In the drawer of an overbed table, one well is covered by a lid with a mirror on its inner side. Design the lid without the mirror. Datum: its hinge axis.

- The mirror is a flat acrylic sheet, 210 x 76 x 2 mm, glued in.
- The well is 222 mm wide. It runs from 10 mm behind the axis to 110 mm in front, and its walls lean in by 3 degrees.
- Closed, the lid lies flush with the drawer's deck, 5 mm above the axis, on rests 4 mm below the axis.
- It turns on two 3 mm steel pins, one from each side, which reach to 106 mm from the middle.
- Opened by 121 degrees, it leans back against the table's edge.
- Wet or weak fingers must be able to lift it.
- It is washed with the drawer. 2,000 a year.

A shallow open box suits this lid: a 2 mm plate that the mirror is glued under, and a 2 mm wall round it that stiffens the plate and shields the mirror's edges. It is moulded in ABS, with 1 degree of draft.

The box is 219 x 90 mm and 9 mm high, which fills the height from the rests to the deck and leaves at least 1 mm to the well on each side. It reaches only 4.5 mm behind the axis, so its heel has room to swing down as the lid opens.

For the fingers, a lip 40 mm wide stands out 4 mm at the front. The wall below it is cut away over 42 mm, so a fingertip can hook under. The well is longer than the lid and leaves about 20 mm in front for the hand.

The 3.2 mm hinge holes are drilled through the side walls after moulding, which spares the tool two side cores.

CAD program (FreeCAD, mm):

```python
"""Mirror frame."""

import math

import FreeCAD as App
import Part
from FreeCAD import Vector

PIN_PLAY = 0.2
LID_W = 219
LID_L = 90
LID_H = 9
LID_T = 2
LID_HEEL = 4.5
LID_Z = -5
LID_PIN_D = 3
LIP_W, LIP_OUT = 40, 4  # a finger hooks under the lid's lip


def rounded_rect(width, length, radius, z=0):
    x = width / 2 - radius
    y = length / 2 - radius
    arcs = []
    for i, (cx, cy) in enumerate([(x, y), (-x, y), (-x, -y), (x, -y)]):
        circle = Part.Circle(Vector(cx, cy, z), Vector(0, 0, 1), radius)
        arcs.append(Part.ArcOfCircle(circle, i * math.pi / 2, (i + 1) * math.pi / 2))
    edges = []
    for i, arc in enumerate(arcs):
        following = arcs[(i + 1) % 4]
        edges.append(arc.toShape())
        edges.append(Part.LineSegment(arc.EndPoint, following.StartPoint).toShape())
    return Part.Wire(edges)


def tapered_block(width, length, radius, height, origin, taper=1):
    inset = height * math.tan(math.radians(taper))
    bottom = rounded_rect(width, length, radius)
    top = rounded_rect(width - 2 * inset, length - 2 * inset, radius - inset, height)
    block = Part.makeLoft([bottom, top], True, True)
    block.translate(origin)
    return block


def finger_room():
    top = -LID_Z - LID_T
    bottom = -LID_Z - LID_H
    half_top = LIP_W / 2 + 1
    half_bottom = half_top + (top - bottom) * math.tan(math.radians(5))
    y = LID_HEEL - LID_L - (LIP_OUT + 1)
    outline = Part.makePolygon([
        Vector(-half_bottom, y, bottom),
        Vector(half_bottom, y, bottom),
        Vector(half_top, y, top),
        Vector(-half_top, y, top),
        Vector(-half_bottom, y, bottom),
    ])
    return Part.Face(outline).extrude(Vector(0, 2 * (LIP_OUT + 1), 0))


def frame_moulding():
    base = Vector(0, LID_HEEL - LID_L / 2, -LID_H - LID_Z)
    outside = tapered_block(LID_W, LID_L, 2.6, LID_H, base)
    inside = tapered_block(
        LID_W - 2 * LID_T, LID_L - 2 * LID_T, 2.6 - LID_T, LID_H - LID_T, base
    )
    lip = tapered_block(
        LIP_W, 2 * LIP_OUT, 3, LID_T, Vector(0, LID_HEEL - LID_L, -LID_Z - LID_T)
    )
    frame = outside.cut(inside).Solids[0]
    top_edges = [e for e in frame.Edges if e.BoundBox.ZMin > -LID_Z - 0.1]
    frame = frame.makeFillet(1.5, top_edges)
    return frame.fuse(lip).removeSplitter().cut(finger_room())


pin_hole = Part.makeCylinder(
    (LID_PIN_D + PIN_PLAY) / 2, 2 * LID_W, Vector(-LID_W, 0, 0), Vector(1, 0, 0)
)

result = frame_moulding().cut(pin_hole).removeSplitter()
Part.show(result)
```
